In each wing half of a 25 kg unmanned aircraft, two carbon strips carry the bending. This part joins them and carries the shear.
- Strips: 16 mm wide, one above the other. Their inner faces are 35.7 mm apart at the root and 30.4 mm at 1,336 mm out, and run straight between.
- Eight plywood ribs cross it. Their inner faces are 0, 90, 250, 450, 660, 804, 990 and 1,170 mm from the root; the first is 6 mm thick, the others 3 mm. They are lowered on from above.
- Two 4 mm hoses cross at 350 mm.
- Half the lift at 4 g is 490 N, spread over 1,550 mm from the aircraft's middle; the root is 110 mm from there. The strips end at the root: from 260 mm out, a joiner tube in a 27 × 25 mm carbon sleeve takes over their bending. A 4 mm plywood doubler in each of the first two bays between ribs ties that sleeve to this part and to the strips.
- Needed: 80 a year, at low mass.

This is a long, straight, flat strip full of slots, so I cut it by laser from 3 mm plywood. It bonds well to carbon and to the ribs, and the slots set the ribs' spacing without a jig.

The height tapers from 35.6 to 30.3 mm, which leaves 0.05 mm for glue at each strip.

Each rib drops into a slot open at the top, down to about half the height. Beyond the joiner, that weakens the web most at the first rib, 450 mm out. The shear there is 490 / 1,550 × 990 = 313 N. On 3 × 16.7 mm of remaining wood this is 6.2 MPa on average, against the 9 or so that birch plywood takes. The peak is 1.5 times the average, 9.4 MPa, so the rib must be glued into its slot to carry a share.

Within the joiner's reach the shear is higher. The strips' bending at its end, 490 / 1,550 × 1,180² / 2 = 220,000 N mm, must leave them over 260 mm, which puts about 850 N on the web. At the slot 90 mm out, 3 × 17.4 mm of wood would see 16 MPa. With the same peak it takes 3 × 17.4 × 9 / 1.5 = 310 N at most, so the sleeve must carry the other 540 N past the slot, which is little for a carbon tube of that size. Both doublers must therefore be glued to the web and to the sleeve.

At the slot 250 mm out the sleeve can't help, as no doubler ties it to the web beyond. The web alone carries the lift from further out, 490 / 1,550 × 1,190 = 376 N. On 3 × 17.1 mm of wood this is 7.3 MPa on average and 11 MPa at the peak, which is too much. This slot must be only 13 mm deep instead of 17.5 mm, and the rib's own slot 4.5 mm deeper. Then 3 × 21.6 mm remain, with 5.8 MPa on average and 8.7 MPa at the peak.

One 10 mm hole at mid-height lets both hoses through. It takes 10 of the web's 34.2 mm, where the shear is 490 / 1,550 × 1,090 = 345 N. On the 3 × 24.2 mm that remain this is 4.7 MPa on average, less than at the slot 450 mm out.

The model, in build123d:

```python
"""Spar web. It lies flat: x runs out from the aircraft's middle, so the root is at 110, and the solid's y is up."""

import math
from types import SimpleNamespace as Sizes
from build123d import *

GLUE, SEAM = 0.1, 0.08  # a bond line, and half the gap between the wing's skins at the trailing edge
CUT = Mode.SUBTRACT
SLOT_PLAY = 0.2
ROOT_X = 110
TIP_X = 1460
ROOT_CHORD = 328
TIP_CHORD = 288
THICK, CAMBER, SKIN = 0.13, 0.03, 1.5
TIP_PLUG = 12
RIB, ROOT_RIB = 3, 6
AILERON_X = 917
RIBS = [ROOT_X, 200, 360, 560, 770, AILERON_X - RIB, 1100, 1280]  # inboard faces
SPAR = Sizes(y=104, cap=(16, 2), end=TIP_X - TIP_PLUG - 2, hose=460)


def foil(chord, u, side, thick=THICK, camber=CAMBER, edge=SKIN + SEAM):
    """Height of a NACA four-digit section with a blunt trailing edge, at the share u of its chord; side 1 is the upper."""
    half = 5 * thick * (0.2969 * math.sqrt(u) - 0.126 * u - 0.3516 * u**2 + 0.2843 * u**3 - 0.1036 * u**4)
    mean = camber * (1 - ((u - 0.4) / (0.4 if u < 0.4 else 0.6)) ** 2)
    return chord * (mean + side * half) + side * edge * u


def chord(x):
    return ROOT_CHORD + (TIP_CHORD - ROOT_CHORD) * (x - ROOT_X) / (TIP_X - ROOT_X)


def wing_z(x, y, side, depth=0):
    slope = (foil(chord(x), (y + 0.1) / chord(x), side) - foil(chord(x), y / chord(x), side)) / 0.1
    return foil(chord(x), y / chord(x), side) - side * depth * math.hypot(1, slope)


def holes(centres, d):
    with Locations(*centres):
        Circle(d / 2, mode=CUT)


def cap_z(x, side):
    """The inner face of a spar cap, which runs straight from root to tip."""
    ends = [side * min(side * wing_z(at, SPAR.y + dy, side, SKIN + GLUE) for dy in (-SPAR.cap[0] / 2, SPAR.cap[0] / 2)) for at in (ROOT_X, SPAR.end)]
    return ends[0] + (ends[1] - ends[0]) * (x - ROOT_X) / (SPAR.end - ROOT_X) - side * (SPAR.cap[1] + GLUE / 2)


def spar_middle(x):
    return (cap_z(x, 1) + cap_z(x, -1)) / 2


def rib_thick(k):
    return RIB if k else ROOT_RIB


ends = (ROOT_X + GLUE, SPAR.end)
with BuildPart() as part:
    with BuildSketch():
        Polygon(*[(x, cap_z(x, -1) + GLUE / 2) for x in ends], *[(x, cap_z(x, 1) - GLUE / 2) for x in ends[::-1]], align=None)
        for k, x in enumerate(RIBS):
            with Locations((x + rib_thick(k) / 2, spar_middle(x) - SLOT_PLAY)):
                Rectangle(rib_thick(k) + SLOT_PLAY, 40, align=(Align.CENTER, Align.MIN), mode=CUT)
        holes([(SPAR.hose, spar_middle(SPAR.hose))], 10)
    extrude(amount=RIB / 2, both=True)

result = part.part
```
